The electronics box on the roof of an outdoor robot is closed by this lid, which is opened for service.

- Box: 124 x 140 outside, corners R3, walls 3.
- Eight M3 screws, from the box's middle: at x = -60, 0, 60 and y = -68, 0, 68, without the centre. Round each the box has an ear of radius 4.5.
- The lid stops on metal pads at the screws, 1.2 above the rim. The gasket between pushes back with about 1.2 N per mm of wall.
- IP55; falling ice.
- 100 a year.

Between two screws the gasket tries to bow the lid, and the longest span is 68. Taking a strip 15 wide and 3 thick, held at both ends, it bows 1.2 × 68⁴ / (384 × 70 000 × 33.75) = 0.03 mm. That is small beside the gasket's squeeze of 0.3. At 1 mm thick it would be 27 times less stiff: the gasket would bow it by most of that 0.3, and be left with too little squeeze to seal. So the lid is 3 thick and needs no folded edge.

The screws stand only 2 in from the box's sides. The outline therefore follows the ears, and the lid measures 129 x 145 over them. Blends of 3.2 join ears and sides. The holes are 3.4.

It is flat 5052 sheet, cut in one pass by laser and anodised. That alloy stands weather well.

The model, in FreeCAD:

```python
"""Top lid."""

import math

import FreeCAD as App
import Part
from FreeCAD import Vector

TOP_BOX = (124, 140, 37)
TOP_LUG_R = 4.5
TOP_INSET = 2
LID_T = 3
CLEARANCE = {2.5: 2.9, 3: 3.4, 4: 4.5, 5: 5.5, 6: 6.6, 12: 13.5}
TOP_LID_HOLES = [(i * (TOP_BOX[0] / 2 - TOP_INSET), j * (TOP_BOX[1] / 2 - TOP_INSET)) for i in (-1, 0, 1) for j in (-1, 0, 1) if i or j]


def kinks(rim):
    """The sharp inside corners of the rim, where the lugs meet its sides."""
    return [e for e in rim.Edges if e.BoundBox.ZLength > LID_T / 2]


def top_rim(thickness):
    # The corner lugs cover the corners of the box
    box = Part.makeBox(TOP_BOX[0], TOP_BOX[1], thickness, Vector(-TOP_BOX[0] / 2, -TOP_BOX[1] / 2, 0))
    lugs = []
    for x, y in TOP_LID_HOLES:
        lug = Part.makeCylinder(TOP_LUG_R, thickness, Vector(x, y, 0))
        # Turn the seam inwards, so that it leaves no edge on the rim
        lug.rotate(Vector(x, y, 0), Vector(0, 0, 1), math.degrees(math.atan2(-y, -x)))
        lugs.append(lug)
    rim = box.multiFuse(lugs).removeSplitter()
    return rim.makeFillet(3.2, kinks(rim))


holes = TOP_LID_HOLES
d = CLEARANCE[3]
thickness = LID_T
rim = top_rim(thickness)

plate = rim.cut([Part.makeCylinder(d / 2, thickness + 2, Vector(x, y, -1)) for x, y in holes])

result = plate
Part.show(result)
```
